The mouth of a fan's scroll needs a face that a duct can be bolted to.

The mouth is 420 mm wide and 525 mm high inside. Its flat sides are 4 mm thick, and its roof and floor 3 mm. The sides also stand 15 mm above the roof's inner face and as far below the floor's. All these edges end in one plane and will be welded to your part. A 4 mm stiffening rib, 30 mm deep, meets it on each side, 26.5 mm above the mouth's mid-height.

The duct's own flange will be drilled to match yours, for M8 bolts with a soft gasket between. Keep the bolts no more than 160 mm apart. A socket must fit over every nut behind the face. Pressure is about 1.2 kPa, and the duct carries its own weight. The fan stands outdoors.

With so little pressure, the flange's work is to stay flat between bolts and through welding. I make it a one-piece frame of 6 mm S235, laser cut, so it has no corner joints to grind flush under the gasket.

The opening equals the mouth, 420 × 525 mm, and leaves no step in the air. The frame is 45 mm wide, 510 × 615 mm outside.

The bolts run down the middle of the frame, on 465 × 570 mm. That puts them 18.5 mm from the outer faces of the scroll's sides, which clears both the weld and a socket for M8.

Fourteen 9 mm holes, four along each short side and five along each long one, give pitches of 155 and 142.5 mm, both under 160. The middle hole of each long side lies 26.5 mm below the rib, so its nut is free too. Outer corners are rounded to 8 mm.

The model, in FreeCAD:

```python
"""Outlet flange. Duct face: opening 420 x 525, 14 holes for M8 on 465 x 570."""

import FreeCAD as App
import Part
from FreeCAD import Vector

FLANGE_T = 6
CLEAR = {4: 4.5, 6: 6.6, 8: 9, 10: 11, 12: 13.5}
WIDTH = 420
OUTLET_H = 525
FRAME_W = 45
OUTLET_HOLES = (4, 5)


def plate(w, h):
    return Part.makeBox(w, h, FLANGE_T, Vector(-w / 2, -h / 2, 0))


across, high = WIDTH + FRAME_W, OUTLET_H + FRAME_W
flange = plate(across + FRAME_W, high + FRAME_W)
flange = flange.makeFillet(8, [e for e in flange.Edges if e.BoundBox.ZLength > FLANGE_T / 2])
opening = plate(WIDTH, OUTLET_H)

pitch_x = across / (OUTLET_HOLES[0] - 1)
pitch_y = high / (OUTLET_HOLES[1] - 1)
holes = [
    Part.makeCylinder(CLEAR[8] / 2, FLANGE_T, Vector(-across / 2 + i * pitch_x, y, 0))
    for i in range(OUTLET_HOLES[0])
    for y in (-high / 2, high / 2)
]
side_holes = [
    Part.makeCylinder(CLEAR[8] / 2, FLANGE_T, Vector(x, -high / 2 + i * pitch_y, 0))
    for i in range(1, OUTLET_HOLES[1] - 1)
    for x in (-across / 2, across / 2)
]

result = flange.cut([opening] + holes + side_holes)
Part.show(result)
```
